A fixed pivot for a clutch fork, standing inside a cast aluminium housing. Heights are from the boss it stands on.

- Boss: flat face 11 mm across, with an M5 thread 10.5 mm deep at its centre.
- Fork: steel plate 3.04 mm thick with an 8 mm reamed hole. Its underside runs at +23 mm.
- An M5 screw and a 10 mm washer come from above and hold everything down. The fork must still swing freely by a few degrees.
- Side load from the fork: up to 110 N while the clutch is held out.
- Dry and dusty, and hardly ever serviced.
- Yearly need: 2,000.

The screw has to be tight and the fork has to be loose, so the screw must clamp the post and not the plate. I turn a shouldered sleeve from free-cutting steel, with a 5.3 mm hole right through for the M5 screw.

Its body is 12 mm across and 23 mm high, and the fork rests on the shoulder. The spigot above is 7.95 mm across and 3.44 mm high. It stands 0.4 mm proud of the fork, so the washer lands on steel and the fork keeps its play.

The side load tries to tip the post: 110 N at about 24.5 mm is 2.7 N m. A foot that covers the whole 11 mm boss stays shut from about 1.6 kN of screw tension, well within an M5 screw's range. No dowel or pressed joint is needed.

The part in OpenSCAD (millimetres):

```openscad
// Fork post.

$fn = 96;

eps = 0.01;

play = 0.05;
plate_sheet = 3.04;
seat_z = 26;
fork_z = 49;
post_top = fork_z + plate_sheet + 0.4;

edge = 0.3;
post_d = 12;
neck_d = 8 - play;
bore_d = 5.3;
shoulder = fork_z - seat_z;
height = post_top - seat_z;

// A turned outline as [diameter, z], with its proud corners chamfered.
post_outline = [
    [0, 0],
    [post_d - 2 * edge, 0],
    [post_d, edge],
    [post_d, shoulder - edge],
    [post_d - 2 * edge, shoulder],
    [neck_d, shoulder],
    [neck_d, height - edge],
    [neck_d - 2 * edge, height],
    [0, height]
];

module spin(outline) {
    rotate_extrude()
        polygon([for (p = outline) [p[0] / 2, p[1]]]);
}

difference() {
    spin(post_outline);
    translate([0, 0, -eps])
        cylinder(d = bore_d, h = height + 2 * eps);
}
```
